This cover closes the rear half of a serving robot's round base, and comes off for access to the electronics. 2,000 a year, indoors, wiped daily.

Datum: the robot's axis and the floor, y to the rear. The outside radius is 250; plates inside reach 246. It runs from z = 40 to a cover that starts at 305.5, and meets the front cover's edge at y = −0.25. Side posts have their outer faces at x = ±244, with M3 nuts at y = 14, z = 164 and 252. A push-on strip, 219 high about z = 176, hides the screws from y = 0.75 to 27.5; its back is at x = ±246.2, and its lower end needs support.

On the centre line at the back sit two charging contacts, 54 by 16 (z = 130 and 160, M4 studs at x = ±18), a 12 mm receiver (190), a 19 mm button (218) and a 22 mm switch with a flat 10 from its axis (258).

A curved cover with many details, at 2,000 a year, justifies a mould. It is ABS with a 3 mm wall, and the half ring draws straight off to the rear.

Contacts and buttons need a flat seat. I cut the back off at y = 247.5 mm, which gives a flat 70 mm wide from z = 112 to 282, and carry the wall inward behind it so that it stays 3 mm thick. All holes there point along the draw, so the mould forms them. The switch's hole has a flat that keeps it from turning.

At each side a notch makes room for the strip. Thin tabs run forward from the notch's edge. Two of them lie on the side post and take M3 screws. A third, at z = 86, has no hole and backs the strip's lower end. The tabs' screw holes lie across the draw, so they are drilled in a jig afterwards, which saves slides in the mould. The gaps are 0.5 mm to the front cover and 1 mm to the one above.

The part in CadQuery (millimetres):

```python
"""Rear skirt."""

import math
import cadquery as cq

WALL, GAP, DRAFT = 3, 0.5, 1
BASE_R, SKIRT_Z, SEAM_Z, BAND_Z = 250, 40, 305, 365
SLOT_DRAFT = 0.6  # degrees, on each face of the tabs
COVER_W = 28
COVER_Z = 176
COVER_H = 220
COVER_R = 10
LEDGE_Z = 86
TAB_X = 244
TAB_T = 2
TAB_H = 18
REAR_TAB_Z = (164, 252)
LAND_Y, LAND_Z, CONTACT_Z, RECEIVER_Z, POWER_Z, RELEASE_Z = 247.5, (112, 282), (130, 160), 190, 218, 258
CONTACT_PITCH = 36
PANEL_PLAY, RECEIVER_D, POWER_D, RELEASE_D, RELEASE_FLAT = 0.2, 12, 19, 22, 10
CLEAR = {3: 3.4, 4: 4.5}  # clearance holes, ISO 273 medium
FAR = 300


def tan(degrees):
    return math.tan(math.radians(degrees))


def seam_tabs(heights, root, tip):
    """Tabs that lie on the side posts or back the strip's lower end; each grows out of the wall at y = root, and tapers for the mould."""
    way, slope = math.copysign(1, tip - root), tan(SLOT_DRAFT)

    def section(y, z, outside=None):
        run = way * (y - COVER_W / 2)
        x = TAB_X + (run + COVER_W / 2) * slope, outside or TAB_X + TAB_T - run * slope
        return (
            cq.Workplane("XZ", origin=(sum(x) / 2, y, z))
            .rect(x[1] - x[0], TAB_H - 2 * run * slope)
            .val()
        )

    tabs = cq.Workplane("XY")
    for z in heights:
        tabs = tabs.union(cq.Solid.makeLoft([section(y, z, BASE_R) for y in (root - 40 * way, root)]))
    tabs = tabs.intersect(cq.Workplane("XY").circle(BASE_R - WALL / 2).extrude(SEAM_Z))
    for z in heights:
        tabs = tabs.union(cq.Solid.makeLoft([section(y, z) for y in (root, tip)]))
    return tabs.mirror("YZ", union=True)


def seam_notch():
    """The room of the seam covers on both sides."""
    end, mouth = COVER_H / 2, COVER_H / 2 + COVER_W * tan(DRAFT)
    return (
        cq.Workplane("YZ", origin=(0, 0, COVER_Z))
        .polyline([(0, -mouth), (COVER_W, -end), (COVER_W, end), (0, mouth)])
        .close()
        .extrude(FAR, both=True)
        .edges("|X")
        .edges(">Y")
        .fillet(COVER_R)
    )


def land(y, bottom, top):
    return cq.Workplane("XY", origin=(0, y, bottom)).box(FAR, FAR, top - bottom, centered=(True, False, False))


def rear_room():
    return (
        cq.Workplane("XY")
        .circle(BASE_R - WALL)
        .extrude(BAND_Z)
        .cut(land(LAND_Y - WALL, LAND_Z[0] - WALL, LAND_Z[1] + WALL))
    )


def panel_holes():
    r, flat = (RELEASE_D + PANEL_PLAY) / 2, RELEASE_FLAT + PANEL_PLAY / 2
    h = math.sqrt(r**2 - flat**2)
    return (
        cq.Workplane("XZ", origin=(0, BASE_R, 0))
        .pushPoints([(x, z) for x in (-CONTACT_PITCH / 2, CONTACT_PITCH / 2) for z in CONTACT_Z])
        .circle(CLEAR[4] / 2)
        .extrude(10)
        .pushPoints([(0, RECEIVER_Z)])
        .circle((RECEIVER_D + PANEL_PLAY) / 2)
        .extrude(10)
        .pushPoints([(0, POWER_Z)])
        .circle((POWER_D + PANEL_PLAY) / 2)
        .extrude(10)
        .union(
            cq.Workplane("XZ", origin=(0, BASE_R, RELEASE_Z))
            .moveTo(flat, h)
            .threePointArc((-r, 0), (flat, -h))
            .close()
            .extrude(10)
        )
    )


def rear_skirt_moulding():
    front = cq.Workplane("XY", origin=(0, GAP / 2 - FAR, 0)).box(2 * FAR, FAR, BAND_Z, centered=(True, False, False))
    return (
        cq.Workplane("XY", origin=(0, 0, SKIRT_Z))
        .circle(BASE_R)
        .extrude(SEAM_Z - SKIRT_Z - GAP)
        .cut(front)
        .cut(land(LAND_Y, *LAND_Z))
        .cut(rear_room())
        .cut(seam_notch())
        .union(seam_tabs((LEDGE_Z, *REAR_TAB_Z), COVER_W, 3))
        .cut(panel_holes())
    )


blank = rear_skirt_moulding()
holes = (
    cq.Workplane("YZ")
    .pushPoints([(COVER_W / 2, z) for z in REAR_TAB_Z])
    .circle(CLEAR[3] / 2)
    .extrude(FAR, both=True)
)

result = blank.cut(holes)
```
